The round cap in the middle of a toy robot's ear is a visible piece that small fingers will pick at. It sits in an ear ring; take the ring's back face as z 0 and its axis as centre.

The ring's recess has its floor at z 1.4 and its edge at z 5.9. It is 24.1 mm across at the floor and 24.3 at the edge. A 2.5 mm hole in the centre lets a 2.2 x 6.5 mm tapping screw in from behind, with its head on z 0. Two slots through the floor, 8.6 x 2.2 mm, lie opposite each other at 10.15 mm from the axis, and are free for 1.4 mm of depth. Midway between them, two openings 3.3 mm wide break through the recess's wall from the floor up to z 2.8. They take what is left of the cap's gate.

The cap must not turn while the screw is driven, or later by hand. Nothing may show on its outside. Two for each robot, 200,000 a year.

With the screw coming from behind, the outside can be a plain dome. I mould it in ABS, 23.9 mm across, so it drops into the recess with 0.1 mm all round at the floor. Both walls are drafted, and the gap opens to 0.3 mm at the ring's edge. It rises to z 9.6, which is 3.7 mm proud of the ring, and has a 1.4 mm wall.

One boss of 4.4 mm stands in the centre. The screw passes 1.4 mm of ring and has 5.1 mm left to bite. A pilot hole that ended 1 mm past the screw, at z 7.5, would leave 2.1 mm of plastic over it. That is half as thick again as the dome, and a sink mark would be likely to show on the crown. The hole therefore runs on to z 8.6, and a groove 1 mm wide and 0.4 mm deep goes into the dome round the boss's root, which leaves 1 mm of plastic at both. The thickest lump left at the crown, where the boss's 1.5 mm wall meets the dome, is about 1.55 mm across. A rib of 60% of the dome's wall, the usual limit against sink marks, makes one of 1.53 mm.

A round cap on a single screw would spin with it. Two tabs, 8 mm wide and 1.2 mm thick, therefore reach 0.8 mm below the rim into the ring's slots, with 0.3 mm at each end. They continue up inside the dome as ribs, so a twist does not load the thin rim alone. The ribs bring the wall to 2.1 mm at the rim, and it is still 2 mm just above the ring's edge, where a sink mark could show. Before the mould is made, tabs and ribs must be thinned from the inside to 0.8 mm, which leaves about 1.6 mm above the edge. The model below still has them 1.2 mm thick. The gate goes on the rim midway between the tabs, below z 2.8, where the ring's openings clear and hide its stub.

The model, in CadQuery:

```python
"""Ear cap."""

import cadquery as cq

RIB = 1.2
DRAFT = 0.7
CORE_DRAFT = 0.55
SHUT_OFF = 3
PILOT = 1.7
BOSS = 4.4
SEAT = 1.4
EAR_H = 5.9
CAP_R = 12
CAP_H = 9.6
HOOK = (8, 7.6)
CAP_TAB = 0.8
CAP_TAB_Y = 10.45


def cone(d, z0, z1, draft=DRAFT):
    """d across at z0, narrowing toward z1."""
    return cq.Workplane("XY", origin=(0, 0, z0)).circle(d / 2).extrude(z1 - z0, taper=draft)


def dome(r, base, rim, top):
    return (
        cq.Workplane("XZ")
        .moveTo(0, base)
        .lineTo(r, base)
        .lineTo(r - 0.1, rim)
        .spline(
            [(0.72 * r, rim + 0.68 * (top - rim)), (0, top)],
            tangents=[(-0.35, 1), (-1, 0)],
            includeCurrent=True,
        )
        .close()
        .revolve(360, (0, 0, 0), (0, 1, 0))
    )


cap = (
    dome(CAP_R - 0.05, SEAT, EAR_H, CAP_H)
    .cut(dome(CAP_R - 1.45, SEAT - 1, EAR_H - 0.5, CAP_H - 1.4))
    .cut(cone(BOSS + 2.2, CAP_H - 2, CAP_H - 1.1))  # the boss fills its middle, and a groove stays round the root, against a sink mark
    .union(cone(BOSS, SEAT, CAP_H - 1, -DRAFT))
)

tab = cq.Sketch().rect(HOOK[0], RIB).vertices().fillet(0.4)
for s in (-1, 1):  # two tabs stand in the slots in the ring's floor, and keep the cap from turning with its screw
    seat = cq.Workplane("XY", origin=(0, s * CAP_TAB_Y, SEAT))
    cap = cap.union(seat.placeSketch(tab).extrude(-CAP_TAB, taper=SHUT_OFF))
    rib = seat.placeSketch(tab).extrude(EAR_H + 1.2 - SEAT, taper=-DRAFT)
    cap = cap.union(rib.intersect(dome(CAP_R - 0.75, SEAT, EAR_H, CAP_H - 0.7)))

cap = cap.cut(cone(PILOT + 0.08, SEAT, CAP_H - 1, CORE_DRAFT))  # on past the screw's tip, to keep the crown thin

result = cap
```
